This housing holds a robot joint's motor between gear and electronics. Datum: the front joint face, Ø66, z rearward.

- Gear ring in front: Ø56 bore, 2.9 deep, its mouth rebated to Ø58.2 x 0.6 for an O-ring that seals on the joint face; twelve M2 screws on 62 mm from 15°, reaching z 3.2; Ø2 dowel at 90°, reaching 1.9. The gear reaches z 1.0, but only -1.8 inside Ø20.5.
- Shaft seal 10 x 14 x 3 from z -0.9; bearing 10 x 15 x 4 from 2.2.
- Stator Ø38, z 6 to 13; windings Ø34.6, z 3.1 to 17.
- Bearing plate: Ø38 pilot, seat at 17.4; M2 on 43 mm at 90, 220, 330°, and for the board at 30, 150, 270°.
- Cover: seat at 21, Ø63.5 lip, M2 on 62 mm at 90, 220, 330°.
- Leads, 7.4 x 1.4, leave at 0°, z 16.5.

Bearing and gear ring must agree within 0.015 mm. About 14 W of heat goes forward. 1,500 a year, light.

The bearing must run true to the gear ring, so I turn the front spigot, joint face, seal seat, bearing seat and stator bore in one chucking, from 6061 bar. The spigot has 0.005 mm of play in the ring.

A 1.2 mm web separates gear and motor. It lies 1.5 mm behind the joint face, which leaves the gear 0.5 mm, and the windings clear it by 0.4 mm. The stator is bonded into a sleeve with a 1.2 mm wall, against a shoulder.

Between sleeve and outer shell I mill three deep pockets to save mass. Three 1.5 mm ribs stay at 90, 220 and 330°, where the screws need metal anyway. Ribs and web lead the winding's heat to the shell and forward. The bosses for the front screws end at 8.6 mm, just past their drilled holes, and the pockets widen behind them. An 8 mm slot in the sleeve's rear edge lets the leads out.

The part in CadQuery (millimetres):

```python
"""Motor housing. Its spigot enters the circular spline."""

import math
import cadquery as cq

BODY_D = 66
FRONT_L = 14
RING_L = 5
MOTOR_L = 21
LEAD_IN = 0.3
SEAM = 0.1
RIM_PCD = 62
RIM_COUNT = 12
RIM_START = 15
RIB_ANGLES = (90, 220, 330)  # each rib takes a plate screw and a cover screw; the second is 10 degrees off, so that plate and cover fit one way only
COVER_COUNT = len(RIB_ANGLES)
WALL = 1.2  # webs, shell and cover
M2 = (2, 0.4, 1.6, 6.2, 7.2)
DRILL_POINT = 118
RIM_DOWEL_D = 2
DOWEL_DEPTH, DOWEL_DRILLED, REAMING_STOCK = 3.1, 3.8, 0.2
PILOT_PLAY = 0.005  # grade 6 transition fits, each turned in one chucking with its bearing seat
DOWEL_PLAY = 0.02
SEAT_PLAY = 0.005
PILOT_D = 56
PILOT_LAND = 1.5
GEAR_ROOM_DEPTH = 1.5
REBATE_DEPTH = 0.6
FRONT_PILOT_L = PILOT_LAND + 2 * LEAD_IN
REAR_PILOT_L = FRONT_PILOT_L + REBATE_DEPTH
MOTOR_AT = FRONT_L + RING_L
STATOR_D = 38
STACK_AT = 25
END_TURN_ROOM_D = 35.6
BALL_D = 15
FRONT_BALL_AT = 21.2
BALL_SEAT_L = 3.3
ROTOR_SEAL_D = 14
ROTOR_SEAL_AT = 18.1
NOSE_D, NOSE_BORE, NOSE_AT = 17.6, 11.5, 17.6
SLEEVE_D, SHELL_BORE, REAR_BORE, RIB_W, SCREW_BOSS_D, RIM_BOSS_H, CORNER_R = 40.4, 63.6, 57, 1.5, 4.4, 8.6, 3.3
PLATE_AT = 36.4
PLATE_PCD = 43
BOARD_START = 30
LEAD_SLOT_W = 8
LEAD_SLOT_DEPTH = 1.9


def on_circle(pcd, angles):
    """Points (x, y) at these angles."""
    return [(pcd / 2 * math.cos(a), pcd / 2 * math.sin(a)) for a in map(math.radians, angles)]


def bolt_circle(pcd, count, start=0):
    """Evenly spaced points (x, y)."""
    return on_circle(pcd, [start + 360 * k / count for k in range(count)])


RIM_ANGLES = range(RIM_START, 360, 360 // RIM_COUNT)
RIM_HOLES = on_circle(RIM_PCD, RIM_ANGLES)
COVER_HOLES = on_circle(RIM_PCD, RIB_ANGLES)
RIM_DOWEL = COVER_HOLES[:1]
PLATE_HOLES = on_circle(PLATE_PCD, RIB_ANGLES)
BOARD_HOLES = bolt_circle(PLATE_PCD, COVER_COUNT, BOARD_START)


def chamfered(outline):
    """The outline's points (diameter, z), with each chamfer as its two ends."""
    points = []
    for k, (d, z, *size) in enumerate(outline):
        if not size:
            points.append((d, z))
            continue
        for other in (outline[k - 1], outline[(k + 1) % len(outline)]):
            share = size[0] / math.hypot((other[0] - d) / 2, other[1] - z)
            points.append((d + (other[0] - d) * share, z + (other[1] - z) * share))
    return points


def turned(points):
    """The solid of revolution about z with this section, given as (diameter, z)."""
    return cq.Workplane("XZ").polyline([(d / 2, z) for d, z in points]).close().revolve(360, (0, 0, 0), (0, 1, 0))


def blind_holes(points, z, way, d, depth, drill, drilled):
    """What a drill, and a tap or reamer after it, take out of the face at z; way is 1 toward the rear."""
    tip = drill / 2 / math.tan(math.radians(DRILL_POINT / 2))
    steps = [(0, 0), (d, 0), (d, depth), (drill, depth), (drill, drilled), (0, drilled + tip)]
    hole = turned([(across, way * deep) for across, deep in steps]).val()
    return cq.Workplane("XY", origin=(0, 0, z)).pushPoints(points).eachpoint(lambda loc: hole.moved(loc), True)


def tapped_holes(points, z, way, thread):
    d, _, drill, depth, drilled = thread
    return blind_holes(points, z, way, d, depth, drill, drilled)


def dowel_holes(points, z, way, d):
    return blind_holes(points, z, way, d, DOWEL_DEPTH, round(d - REAMING_STOCK, 1), DOWEL_DRILLED)


def spokes(radius, angles):
    """Places at that radius, each with its x pointing outward."""
    return [cq.Location((0, 0, 0), (0, 0, 1), angle) * cq.Location((radius, 0, 0)) for angle in angles]


NOSE_Z, WEB_Z, SLEEVE_Z = NOSE_AT - MOTOR_AT, GEAR_ROOM_DEPTH + WALL, PLATE_AT - MOTOR_AT
BALL_SEAT_D, BALL_SEAT_Z = BALL_D + SEAT_PLAY, FRONT_BALL_AT - MOTOR_AT
GEAR_ROOM_D = PILOT_D - 2 * WALL
GEAR_ROOM = [(NOSE_D, NOSE_Z), (NOSE_D, GEAR_ROOM_DEPTH), (GEAR_ROOM_D, GEAR_ROOM_DEPTH), (GEAR_ROOM_D, -REAR_PILOT_L)]
MOTOR_OUTSIDE = [(PILOT_D - PILOT_PLAY, -REAR_PILOT_L, LEAD_IN), (PILOT_D - PILOT_PLAY, 0), (BODY_D, 0, SEAM), (BODY_D, MOTOR_L, SEAM)]
MOTOR_INSIDE = [(NOSE_BORE, NOSE_Z), (NOSE_BORE, ROTOR_SEAL_AT - MOTOR_AT), (ROTOR_SEAL_D, ROTOR_SEAL_AT - MOTOR_AT), (ROTOR_SEAL_D, BALL_SEAT_Z, SEAM),
                (BALL_SEAT_D, BALL_SEAT_Z), (BALL_SEAT_D, BALL_SEAT_Z + BALL_SEAT_L, LEAD_IN), (END_TURN_ROOM_D, BALL_SEAT_Z + BALL_SEAT_L), (END_TURN_ROOM_D, STACK_AT - MOTOR_AT),
                (STATOR_D, STACK_AT - MOTOR_AT), (STATOR_D, SLEEVE_Z, LEAD_IN), (REAR_BORE, SLEEVE_Z), (REAR_BORE, MOTOR_L)]


def motor_pockets(z, height, bosses=()):
    """The three pockets between stator sleeve and shell, round the ribs and screw bosses."""
    sketch = (
        cq.Sketch()
        .circle(SHELL_BORE / 2 - CORNER_R)
        .circle(SLEEVE_D / 2 + CORNER_R, mode="s")
        .push(spokes(BODY_D / 4, RIB_ANGLES))
        .rect(BODY_D / 2, RIB_W + 2 * CORNER_R, mode="s")
        .reset()
        .push([*COVER_HOLES, *PLATE_HOLES, *BOARD_HOLES, *bosses])
        .circle(SCREW_BOSS_D / 2 + CORNER_R, mode="s")
        .reset()
        .clean()
    )
    outlines = [face.outerWire().moved(cq.Location((0, 0, z))) for face in sketch.faces().vals()]
    return cq.Workplane("XY", origin=(0, 0, z)).newObject(outlines).toPending().offset2D(CORNER_R).extrude(height)


end_turn_room = cq.Workplane("XY", origin=(0, 0, WEB_Z)).circle(END_TURN_ROOM_D / 2).circle(NOSE_D / 2).extrude(MOTOR_L)

# The leads' way out, through the stator's sleeve.
lead_slot = (
    cq.Workplane("XY", origin=(STATOR_D / 2, 0, SLEEVE_Z))
    .rect(LEAD_SLOT_W, LEAD_SLOT_W)
    .extrude(-LEAD_SLOT_DEPTH)
)

result = (
    turned(chamfered(GEAR_ROOM + MOTOR_OUTSIDE + MOTOR_INSIDE[::-1]))
    .cut(end_turn_room)
    .cut(tapped_holes(RIM_HOLES, 0, 1, M2))
    .cut(tapped_holes(COVER_HOLES, MOTOR_L, -1, M2))
    .cut(tapped_holes(PLATE_HOLES + BOARD_HOLES, SLEEVE_Z, -1, M2))
    .cut(dowel_holes(RIM_DOWEL, 0, 1, RIM_DOWEL_D + DOWEL_PLAY))
    .cut(motor_pockets(RIM_BOSS_H, MOTOR_L))
    .cut(motor_pockets(WEB_Z, RIM_BOSS_H - WEB_Z, RIM_HOLES))
    .cut(lead_slot)
)
```
